If an axle of our rail-hung robot breaks, this part must catch that corner on the rail's flange. It does nothing otherwise, and must touch nothing.

It mounts on the flat side of a wheel block. The datum is the edge of that side nearest the rail, at the height of two M4 threads, which lie 14 and 24 mm from the edge, away from the rail. Toward the rail, the flange's edge is 5 mm from the datum and the web 43 mm. The flange's top is 12 mm below the datum. The tyre, 60 mm in diameter, stands 7 to 25 mm toward the rail; its axle is 18 mm above the datum and 20 mm behind the block's side, so the tyre bulges 10 mm past that side. Away from the rail, a sheet wall covers the block's face, 30 mm from the datum, and runs on past the block's side.

Allow 350 N upward for the drop. Galleries are damp. Four per robot makes 400 a year.

A strip that steps round the tyre does this, so I laser-cut it from 3 mm S235, bend it twice and plate it with black zinc.

It stands on edge, 14 mm high, so the load meets its stiff direction. The first leg goes 19 mm out from the block, 9 mm clear of the tyre. The tip then reaches 23 mm toward the rail and overlaps the flange by 18 mm. Its lower edge hangs 5 mm above the flange: clear in normal running, and a short drop.

The screwed leg ends 29 mm from the datum, 1 mm short of the sheet wall. At the block's full 30 mm it would have no gap for what cutting, bending and the holes' play scatter. The holes let it shift by (4.5 - 4) / 2 = 0.25 mm, which leaves 0.75 mm for cutting and bending.

Under load the tip twists upward, so the force settles near the flange's edge. The hardest-worked length is the screwed leg, between the bend and the first screw. It twists with 350 × 19 / 36.5 = 182 MPa, over the 136 MPa at which S235 begins to yield in shear. A catch may therefore leave the finger bent, and it must then be replaced. A drop test must show that it holds. The two holes are 4.5 mm, for the M4 screws.

The part in FreeCAD (millimetres):

```python
"""Catch finger. Reaches over the flange beside the wheel, and takes the robot if an axle breaks. The origin is the datum; x runs away from the rail, z away from the block's side."""

import math
import FreeCAD as App
import Part
from FreeCAD import Vector

WHEEL_D = 60
BLOCK_T = 30
BLOCK_STEM = 40
FINGER_T = 3
FINGER_GAP = 1  # from the screwed leg's end to the sheet wall
FINGER_SCREWS = (14, 24)
CLEAR = {2.5: 2.9, 3: 3.4, 4: 4.5, 5: 5.5, 6: 6.6, 8: 9}

width = 14
inner = FINGER_T  # inside bend radius
outer = inner + FINGER_T


def line(a, b):
    """A straight edge between two (x, z) points on the finger's side."""
    return Part.LineSegment(Vector(a[0], -width / 2, a[1]), Vector(b[0], -width / 2, b[1])).toShape()


def bend(centre, r, start, stop):
    """An arc about an (x, z) centre, between two angles from x towards z."""
    points = []
    for angle in (start, (start + stop) / 2, stop):
        a = math.radians(angle)
        points.append(Vector(centre[0] + r * math.cos(a), -width / 2, centre[1] + r * math.sin(a)))
    return Part.Arc(*points).toShape()


reach = WHEEL_D / 2 + 9 - BLOCK_STEM / 2
end = BLOCK_T - FINGER_GAP
low = (outer, outer)  # centres of the two bends
high = (-inner, reach - inner)

profile = Part.Wire([
    line((end, 0), (low[0], 0)),
    bend(low, outer, 270, 180),
    line((0, low[1]), (0, high[1])),
    bend(high, inner, 0, 90),
    line((high[0], reach), (-23, reach)),
    line((-23, reach), (-23, reach + FINGER_T)),
    line((-23, reach + FINGER_T), (high[0], reach + FINGER_T)),
    bend(high, outer, 90, 0),
    line((FINGER_T, high[1]), (FINGER_T, low[1])),
    bend(low, inner, 180, 270),
    line((low[0], FINGER_T), (end, FINGER_T)),
    line((end, FINGER_T), (end, 0)),
])
finger = Part.Face(profile).extrude(Vector(0, width, 0))
for x in FINGER_SCREWS:
    finger = finger.cut(Part.makeCylinder(CLEAR[4] / 2, FINGER_T, Vector(x, 0, 0)))

result = finger
Part.show(result)
```
